- Carries the pivot of a sprung wheel arm beneath a side beam.
- Datum: the pivot axis, which runs across the machine.
- Beam: 60 mm wide, its underside 52.3 mm above the axis and flat over the middle 44 mm, between corners of 8 mm radius.
- Arm: its pivot boss with bushes is 47 mm wide and needs about 1 mm of float. A 20 mm pin, 48 mm long, is held by an M12 bolt on the axis with a 24 mm washer.
- At full droop the arm's heel, 20 mm thick, must stop against this part 46.3 mm above the axis, between 16 and 32 mm along the beam.
- Skid turns push the pivot sideways with 2.8 kN and tilt it with up to 500 N·m.
- Mud, stones and water.
- 800 a year.

One strip bent to a U gives two legs for the pivot and a roof for the droop stop, with no separate stop to weld in. I use 70 × 6 mm S355 flat bar. Its 35 mm reach each way covers the whole heel.

The legs stand 48 mm apart, the length of the pin, so the bolt clamps them onto the pin while the arm keeps its 1 mm of float. An inside bend radius of 13.5 mm leaves 21 mm of flat roof for the 20 mm heel.

If the legs share the side push, each bends with 1,400 × 52 = 73 N·m, about 174 MPa. The tilt puts 500 / 0.054 = 9.3 kN on each leg. Along the beam, that adds 98 MPa. Up or down, it also bends the corner, for the leg stands 27 mm from the middle and the flat roof ends at 10.5 mm: welded only there, the corner would take 9.3 × 16.5 = 153 N·m, about 365 MPa, and yield. So the groove between each bend and the beam must be welded over the full 70 mm and filled out to 25 mm from the middle, where it is 7 mm deep. From the weld's edge the lever to the middle of the strip is then 4.2 mm, which gives 39 N·m and 93 MPa, or 115 MPa with the direct pull. A tilt that does both adds at most √(98² + 115²) = 151 MPa, so the legs see up to 325 MPa against a yield of 355 MPa. They run 22 mm below the axis, enough to seat the washer. The 12.2 mm bolt holes are drilled in line after the roof is welded to the beam.

The part in CadQuery (millimetres):

```python
"""Arm bracket. Flat bar bent to a U, open downward, about the pivot, which runs along z; y is up."""

import math
import cadquery as cq

LANE_H = -17.5
LUG_H = 25
WHEEL_D = 150
WHEEL_Z = LUG_H - LANE_H + WHEEL_D / 2
CROSS = 60
BEAM_W, BEAM_H, BEAM_Z = CROSS, CROSS, 275
BEAM_BOTTOM = BEAM_Z - BEAM_H / 2
ARM_L = 125
ARM_DROOP = 37
ARM_DZ = ARM_L * math.sin(math.radians(ARM_DROOP))
PIVOT_Z = WHEEL_Z + ARM_DZ
BRACKET_T, BRACKET_BEND_R, BRACKET_W = 6, 13.5, BEAM_W
BRACKET_L, BRACKET_TAIL = 70, 22  # the bar's width, and its ends below the pivot
FORK_W = BRACKET_W - 2 * BRACKET_T
ROOF_H = BEAM_BOTTOM - BRACKET_T - PIVOT_Z  # the bracket's roof stops the arm's droop
PIVOT_BOLT = 12
PIN_HOLE_D = PIVOT_BOLT + 0.2

fork = (
    cq.Workplane("XY", origin=(0, -BRACKET_TAIL, 0))
    .box(BRACKET_L, BRACKET_TAIL + ROOF_H, FORK_W, centered=(True, False, True))
    .edges("|X and >Y")
    .fillet(BRACKET_BEND_R)
)
pin_hole = cq.Workplane("XY").circle(PIN_HOLE_D / 2).extrude(BRACKET_W, both=True)

bracket = (
    cq.Workplane("XY", origin=(0, -BRACKET_TAIL, 0))
    .box(BRACKET_L, BRACKET_TAIL + ROOF_H + BRACKET_T, BRACKET_W, centered=(True, False, True))
    .edges("|X and >Y")
    .fillet(BRACKET_BEND_R + BRACKET_T)
    .cut(fork)
    .cut(pin_hole)
)

result = bracket
```
